One phase of a comb busbar must carry 63 A between two motor breakers and lose no more than 1.3 W. Datum, in mm: x from mid-bar, y rearwards from the middle of the holding slot, z from the body's underside.

M4 clamp screws, driven front to back, stand at x ±36, z 28. The breaker face is at z 18, its chambers 9.5 wide and 16 deep. Clamps open to 3.5 and may hold two such contacts, back to back at y 8.8. Neighbouring phases, 14 away, need 5.5 of air after 0.3 of play.

The slot is 2 wide, floor at z 3.3, a rib above at z 11.1, stops 77.3 apart. The way back runs between dividers at z 13.5 and a roof at z 16.45, then up through openings 5.7 wide centred on y 6.4.

Hand force is 50 N along z. Make 50,000 a year.

Two contacts share a 3.5 mm clamp, so I use 1.5 mm strip, ETP copper in temper R290. One piece from a progressive die has no joints to heat up.

The spine is 77 × 7.5 mm, with a section of 11.25 mm². With 5 mm legs the path has about 0.22 mΩ, and 63² × 0.22 mΩ × 1.27 gives 1.1 W warm.

Each fork is 8.2 mm wide: 14 less 5.5 of air and 0.3 of play. Its 4.8 mm slot clears the M4 screw by 0.4 mm each way, and the tips end 4 mm past the screw's axis.

The leg cranks back 6.4 mm at z 15.3 with two right-angle bends, because a 45° slope would climb 6.4 mm where 2.95 mm is free. Inside radii are 1.5 mm, which leaves 1.9 mm flat between them. A second, 1.65 mm joggle above the opening brings the fork's back to y 8.8.

All 50 N on one fork bends the leg to 50 × 8.05 / 1.875 = 215 MPa, below the 250 MPa yield.

CAD program (CadQuery, mm):

```python
"""Front conductor."""

from math import radians, tan
import cadquery as cq

TAP_PITCH = 72
TAPS = (-TAP_PITCH / 2, TAP_PITCH / 2)
FRONT, MIDDLE, REAR = -1, 0, 1  # the slots
DEPTH = 11
BRIDGE_TOP = 13
RECESS_HEIGHT = 2.3
TREAD_HEIGHT = 0.9
WALL = 1.2
SLOT_PITCH = 3.2
PLAY = 0.2
COPPER = 1.5
FORK_WIDTH, FORK_SLOT = 8.2, 4.8
FORK_ROOT, FORK_TOP = 25, 32
FORK_BACK = DEPTH / 2 + 0.1  # just proud of the housing: a second comb, turned round, lies flat on the forks
SHOULDER, SHOULDER_RISE = 23.7, 0.6
LEG_WIDTH = 5
TIP_R, SHOULDER_R = 0.8, 0.5
JOGGLE, JOGGLE_ANGLE, JOGGLE_LEVEL = FORK_BACK - COPPER / 2 - SLOT_PITCH, 33, 20.2
SPINE, SPINE_R = 7.5, 0.8  # 11 mm2 for 63 A
BEND_R, CRANK_LEVEL = 1.5, 15.3
CRANK_ANGLE = {FRONT: 90, MIDDLE: 55}
HUMP_WALL = 1  # over a recess
FLOOR = {FRONT: RECESS_HEIGHT + HUMP_WALL, MIDDLE: TREAD_HEIGHT + HUMP_WALL, REAR: WALL}


def run(height, angle):
    return height * tan(radians(angle))


def offsets(slot):
    """A conductor's Z bends from the spine up: level of the middle, offset to the rear, angle."""
    crank = [(CRANK_LEVEL, (REAR - slot) * SLOT_PITCH, CRANK_ANGLE[slot])] if slot != REAR else []
    return crank + [(JOGGLE_LEVEL, JOGGLE, JOGGLE_ANGLE)]


def flank():
    """One edge of a fork from the neck to the tip: half width, height."""
    return [(LEG_WIDTH / 2, SHOULDER), (FORK_WIDTH / 2, SHOULDER + SHOULDER_RISE), (FORK_WIDTH / 2, FORK_TOP)]


slot = FRONT

side = [(LEG_WIDTH / 2, SPINE)] + flank()
fork_slot = (
    cq.Workplane("XZ", origin=(0, DEPTH, FORK_TOP))
    .slot2D(2 * (FORK_TOP - FORK_ROOT), FORK_SLOT, 90)
    .extrude(2 * DEPTH)
)
leg = (
    cq.Workplane("XZ", origin=(0, DEPTH, 0))
    .polyline(side + [(-x, z) for x, z in reversed(side)])
    .close()
    .extrude(2 * DEPTH)
    .cut(fork_slot)
)
leg = leg.edges("|Y").edges(">Z").fillet(TIP_R)
leg = (
    leg.edges("|Y")
    .filter(lambda e: SHOULDER - PLAY < e.Center().z < FORK_ROOT - PLAY)
    .fillet(SHOULDER_R)
)

path, y = [(0, 0)], 0
for level, shift, angle in offsets(slot):
    rise = run(shift, 90 - angle)
    path += [(y, level - rise / 2), (y + shift, level + rise / 2)]
    y += shift
path.append((y, FORK_TOP + COPPER))

centre_line = cq.Wire.makePolygon([cq.Vector(-TAP_PITCH, py, pz) for py, pz in path]).fillet(BEND_R + COPPER / 2)
strip = (
    cq.Workplane("YZ")
    .add(centre_line.offset2D(COPPER / 2))
    .toPending()
    .extrude(2 * TAP_PITCH)
)

bar = (
    cq.Workplane("XZ", origin=(0, DEPTH, FLOOR[slot] + SPINE / 2))
    .rect(TAP_PITCH + LEG_WIDTH, SPINE)
    .extrude(2 * DEPTH)
)
for x in TAPS:
    bar = bar.union(leg.translate((x, 0, 0)))
bar = bar.edges("|Y").filter(lambda e: e.Center().z < BRIDGE_TOP).fillet(SPINE_R)

result = bar.intersect(strip)
```
